- Joins the two side cheeks of a robot's wrist and carries the tool plate in front of them.
- Datum: wrist axis; x to the rear, z up.
- Cheeks: 3 mm thick, inner faces 23.4 mm apart, standing from x = -13 to 13. Each has 3.4 mm holes at x = ±5 and 3.03 mm dowel holes at x = ±10, at z = -9.
- A sleeve of 9.6 mm diameter lies on the wrist axis, between the cheeks.
- Tool plate: its underside at z = -6. M4 clearance holes at x = -32, y = ±8; 3.03 mm dowel holes at x = -41 and -23, y = 0.
- Total width up to 36 mm.
- Load: 5 N at x = -61 in use, 100 N upward there if the arm stalls on its work.
- The tool has to stay square to the wrist after it has been changed.
- Made 1,000 times a year.

Height comes first: the sleeve's underside is at z = -4.8 and the tool plate lies at -6, so the block passes 1.2 mm below the sleeve. It is 6 mm thick, with the side holes in mid-thickness, which leaves 1.5 mm above and below an M3 thread.

At stall, 100 N at 51 mm from the front cross-hole bends the block by 5.1 N m. With the 3 mm hole taken off, the section stands at about 41 MPa, low for 6061.

Between the cheeks the block is 23.4 mm wide. In front of them it steps out to 29.4, flush with their outer faces, and gives the tool plate a broad seat. The step starts 2.5 mm ahead of the cheeks, so that the cutter's 2.2 mm corner radius doesn't touch them.

The dowels are pressed into this part and slide in the others, so a new tool plate returns to the same place. Cut from 6 mm plate and finished by milling and side drilling.

The model, in CadQuery:

```python
"""Wrist block. Its underside is on z = 0 here, 12 mm below the wrist axis; x is measured from that axis, y from midway between the cheeks."""

import cadquery as cq

THIN = 3
THICK = 6
PRESS = 0.02  # interference of a dowel or plug
DOWEL = 3
PITCH = {3: 0.5, 4: 0.7, 5: 0.8, 6: 1.0}
SHORT = 0.2  # from each cheek's outer face to the flange of its bearing
M3_THREAD = 7.5
PIVOT_BEARING = (8, 12, 3.5, 13.6, 0.8)  # MF128ZZ
UPPER_IN, FORE_IN = 25, 19  # half the room between the plates
PIVOT_BODY = PIVOT_BEARING[2] - PIVOT_BEARING[4]
SLEEVE_SHORT = UPPER_IN - FORE_IN - PIVOT_BODY
WRIST_FLANGE = FORE_IN - SLEEVE_SHORT - PIVOT_BEARING[4]
WRIST_OUT = WRIST_FLANGE - SHORT  # the sleeves place the bearings, whatever the cheeks' thickness
WRIST_IN = WRIST_OUT - THIN
BLOCK_Z = -12
BLOCK_X = (-46, 13)
WRIST_CHEEK_X = -13
WRIST_SCREWS, WRIST_DOWELS = ([(way * x, BLOCK_Z + THICK / 2) for way in (-1, 1)] for x in (5, 10))
TOOL_SCREWS = [(-32, y) for y in (-8, 8)]
TOOL_DOWELS = [(x, 0) for x in (-41, -23)]


def tapped(face, points, d, depth):
    """A blind thread, drilled three pitches deeper."""
    return (
        face.pushPoints(points)
        .circle(d / 2)
        .extrude(depth)
        .pushPoints(points)
        .circle((d - PITCH[d]) / 2)
        .extrude(depth + 3 * PITCH[d])
    )


front, back = BLOCK_X
half = [(back, WRIST_IN), (WRIST_CHEEK_X - 2.5, WRIST_IN), (WRIST_CHEEK_X - 2.5, WRIST_OUT), (front, WRIST_OUT)]
block = (
    cq.Workplane("XY")
    .polyline(half + [(x, -y) for x, y in reversed(half)])
    .close()
    .extrude(THICK)
    .edges("|Z")
    .filter(lambda e: abs(e.Center().y) < WRIST_OUT - 1)
    .fillet(2.2)
)
for d, points in ((4, TOOL_SCREWS), (DOWEL - PRESS, TOOL_DOWELS)):
    block = block.cut(cq.Workplane("XY").pushPoints(points).circle(d / 2).extrude(THICK))

dowels = (
    cq.Workplane("XZ")
    .pushPoints([(x, THICK / 2) for x, _ in WRIST_DOWELS])
    .circle((DOWEL - PRESS) / 2)
    .extrude(WRIST_OUT, both=True)
)
threads = tapped(
    cq.Workplane("XZ", origin=(0, WRIST_IN, 0)),
    [(x, THICK / 2) for x, _ in WRIST_SCREWS],
    3,
    M3_THREAD,
)
block = block.cut(dowels).cut(threads).cut(threads.mirror("XZ"))

result = block
```
